Buyers of a toy quadcopter change broken blades by taking this piece off the top of a rotor with a small screwdriver. It closes two blade pivots from above: taking the top of the lower hub's 3.3 mm centre post as zero, two 2.9 mm pins stand 5 mm each side of the axis and end at +0.85 mm, the 5 mm blade eyes round them end at +0.3 mm and must stay free to turn, and the post has a pilot hole for a 1.2 x 3 mm screw with a head 2.3 mm wide and 1 mm high. At 10,000 rpm each blade pulls its pin outward with 5.8 N, and when the aircraft is folded its body lies 3.5 mm above zero. Make 400,000 a year.

One central screw is enough if the pins take the turning loads. Two sockets, 3.0 mm across and 0.4 mm deep, fit over the pin ends: they key the plate and brace the pins against the blades' pull.

A 4.4 mm pad under the middle rests on the post, so the screw clamps pad to post and leaves 0.15 mm above the blade eyes. The screw's head sits in a 2.4 mm hole and ends 0.1 mm below the surface, where it can't catch. The top is 1.85 mm above zero, well under the body.

The plate is 15.8 mm long, 6.2 mm wide in the middle and 1.4 mm thick, moulded in ABS. Fields 0.15 mm deep leave a rim, ribs and a ring on top. The mould parts under the plate and needs no slide.

The model, in build123d:

```python
"""Upper hub, the way up it sits on the rotor: the top of the lower hub's post, zero in the brief, is at z = 15.65 here."""

from math import radians, tan
from build123d import *

DRAFT = 0.6
LEAN = tan(radians(DRAFT))
PLAY = 0.2
GAP = 0.1
CLEAR_D = 1.4
HUB_L, HUB_W, HUB_END_W, HUB_CORNER_R, HUB_EDGE_R = 15.8, 6.2, 4.8, 1.9, 0.35
HUB_HOLE_D = 2.4
HUB_POST_Z, HUB_PAD_D, HUB_SCREW_Z = 15.65, 4.4, 16.4  # one screw, sunk in the centre hole, holds the upper plate and frees both blades
UPPER_PLATE_Z = 16.1
ROTOR_TOP = 17.5
HUB_RELIEF, HUB_RIM, HUB_RIB, HUB_CROSS_RIB = 0.15, 0.7, 1.2, 4.2
BLADE_PIVOT = 5
BLADE_PIN_D = 2.9
BLADE_PIN_SEAT = 0.4
CUT = Mode.SUBTRACT


def pair(point):
    return [point, (-point[0], *point[1:])]


def anticlockwise(points):
    area = sum(a[0] * b[1] - a[1] * b[0] for a, b in zip(points, [*points[1:], points[0]]))
    return list(points if area > 0 else reversed(points))


def outline(points, plane=Plane.XY, radius=0):
    with BuildSketch(plane) as sketch:
        Polygon(*anticlockwise(points), align=None)
        if radius:
            fillet(sketch.vertices(), radius)
    return sketch.sketch


def level(z):
    return Plane.XY.offset(z)


def pin(d, start, end, way=1, tip=0):
    """A round post or hole along z with draft from start to end, and a chamfer there."""
    r, end_r, back = d / 2, d / 2 - way * LEAN * abs(end - start), tip if end < start else -tip
    corner = [(end_r, end + back), (end_r - tip, end)] if tip else [(end_r, end)]
    with BuildPart() as post:
        revolve(outline([(0, start), (r, start), *corner, (0, end)], Plane.XZ), Axis.Z)
    return post.part


def bore(d, mouth, end, lead_in=0.15):
    """A straight hole along z, with a lead-in at its mouth."""
    inward = lead_in if end > mouth else -lead_in
    with BuildPart() as hole:
        revolve(outline([(0, mouth), (d / 2 + lead_in, mouth), (d / 2, mouth + inward), (d / 2, end), (0, end)], Plane.XZ), Axis.Z)
    return hole.part


BLADE_PINS = pair((BLADE_PIVOT, 0))


def hub_outline(z, rim=0):
    x, y, bulge = HUB_L / 2 - rim, HUB_END_W / 2 - rim, HUB_W / 2 - rim
    with BuildSketch(level(z)) as sketch:
        with BuildLine():
            for s in (1, -1):
                ThreePointArc((-x, s * y), (0, s * bulge), (x, s * y))
                Line((s * x, -y), (s * x, y))
        make_face()
        fillet(sketch.vertices(), HUB_CORNER_R - rim)
    return sketch.sketch


with BuildPart() as part:
    extrude(hub_outline(UPPER_PLATE_Z), ROTOR_TOP - UPPER_PLATE_Z, dir=(0, 0, 1))
    fillet(part.faces().sort_by(Axis.Z)[-1].edges(), HUB_EDGE_R)
    # shallow fields between the rim, the ribs and the ring
    with BuildSketch(level(ROTOR_TOP - HUB_RELIEF)):
        add(hub_outline(0, HUB_RIM))
        Rectangle(HUB_L, HUB_RIB, mode=CUT)
        with Locations(*pair((HUB_CROSS_RIB, 0))):
            Rectangle(HUB_RIM, HUB_W, mode=CUT)
        Circle(HUB_HOLE_D / 2 + HUB_RIM, mode=CUT)
    extrude(amount=HUB_RELIEF, dir=(0, 0, 1), mode=CUT)
    add(pin(HUB_PAD_D, UPPER_PLATE_Z, HUB_POST_Z, way=0, tip=PLAY))
    add(bore(HUB_HOLE_D, ROTOR_TOP, HUB_SCREW_Z, GAP), mode=CUT)
    add(pin(CLEAR_D, HUB_SCREW_Z, HUB_POST_Z, way=0), mode=CUT)
    with Locations(*BLADE_PINS):
        add(bore(BLADE_PIN_D + GAP, UPPER_PLATE_Z, UPPER_PLATE_Z + BLADE_PIN_SEAT, GAP), mode=CUT)

result = part.part
```
